At the back of a drone's battery channel a panel socket waits for the battery's plug. This part holds the socket between two aluminium decks.

Datum: top of the lower deck, on the middle line, in the plane of the socket's flange. That plane is 1 mm ahead of both decks' rear edges. The upper deck's underside is 69.8 mm up. Both decks have 2.6 mm holes at x = ±15.5, 4 mm ahead of the datum plane.

The socket's axis is 15.5 mm up. Its body, 22 x 12 mm, points forward, and its flange sits on the rear, with M3 screws at x = ±15.5. The plug arrives from the front; allow 50 N of push, and the same in pull.

Keep within 13 mm ahead of the flange plane, where the heads of the plug's own screws stop, and within 28 mm either side, where the battery's rails pass. 60 a year, -20 to 50 °C.

The plug pushes low down, 15.5 mm above one deck and 54 mm below the other. A bracket on the lower deck alone would take the whole push as a tilting moment on its foot. Two posts from deck to deck turn it into plain side forces: about 39 N below and 11 N above.

Each post is 7 mm wide and 8 mm deep, with 2 mm bars joining them top and bottom. The 24 mm gap between them passes the 22 mm socket. From 23.5 mm up, where only the upper deck's share remains, the posts narrow to 3 mm. There each carries 0.26 N m, or 8 MPa, which PA12 stands easily. They widen again at the top to take the screws.

Tapping screws enter 1.7 mm pilot holes in the post ends. The socket's M3 screws need reusable threads, so they go into brass inserts from the rear. The push pulls on these, 25 N each.

Sintered flat, the frame is one simple piece.

The model, in build123d:

```python
"""Socket frame. Two posts lead the battery plug's push into both decks.

Drawn where it sits in the drone: the brief's datum is at (0, 153, 236.5), forward is -y and up is +z.
"""

import math
from build123d import *

ROTOR_X = 380
ARM_SLOPE = 9.5
BOOM_Z = 232
BLOCK_UP = 18
DECK_X = 45
COS, SIN = math.cos(math.radians(ARM_SLOPE)), math.sin(math.radians(ARM_SLOPE))
DECK_Z = BOOM_Z + (ROTOR_X - DECK_X) * SIN / COS + BLOCK_UP / COS
DECK_REAR = 154
FLOOR_Z = 236.5
PLUG_Z = 252
SOCKET_Y = DECK_REAR - 1
SOCKET_SCREW_X = 15.5
SOCKET_POST = (7, 8)
SOCKET_BAR = 2
PILOT = 1.7
DOWN = (Align.CENTER, Align.CENTER, Align.MAX)
CUT = Mode.SUBTRACT
SIDES = (1, -1)


def place(at, z=(0, 0, 1), x=None):
    return Location(Plane(at, x_dir=x, z_dir=z))


POST_SCREWS = [(s * SOCKET_SCREW_X, SOCKET_Y - SOCKET_POST[1] / 2) for s in SIDES]

wide, deep = SOCKET_POST
with BuildPart() as frame:
    with BuildSketch(Plane.XZ.offset(-SOCKET_Y)):
        with Locations((0, (FLOOR_Z + DECK_Z) / 2)):
            Rectangle(2 * SOCKET_SCREW_X + wide, DECK_Z - FLOOR_Z)
            RectangleRounded(2 * SOCKET_SCREW_X - wide, DECK_Z - FLOOR_Z - 2 * SOCKET_BAR, 3, mode=CUT)
        with Locations((0, (PLUG_Z + DECK_Z) / 2)):
            RectangleRounded(2 * SOCKET_SCREW_X + wide - 3 * SOCKET_BAR, DECK_Z - PLUG_Z - 2 * deep, 3, mode=CUT)
    extrude(amount=deep)
    with Locations(*[place((s * SOCKET_SCREW_X, SOCKET_Y, PLUG_Z), (0, 1, 0)) for s in SIDES]):
        Cylinder(2, 5.5, align=DOWN, mode=CUT)
    with Locations(*[(*at, z) for at in POST_SCREWS for z in (FLOOR_Z, DECK_Z)]):
        Cylinder(PILOT / 2, 14, mode=CUT)

result = frame.part
```
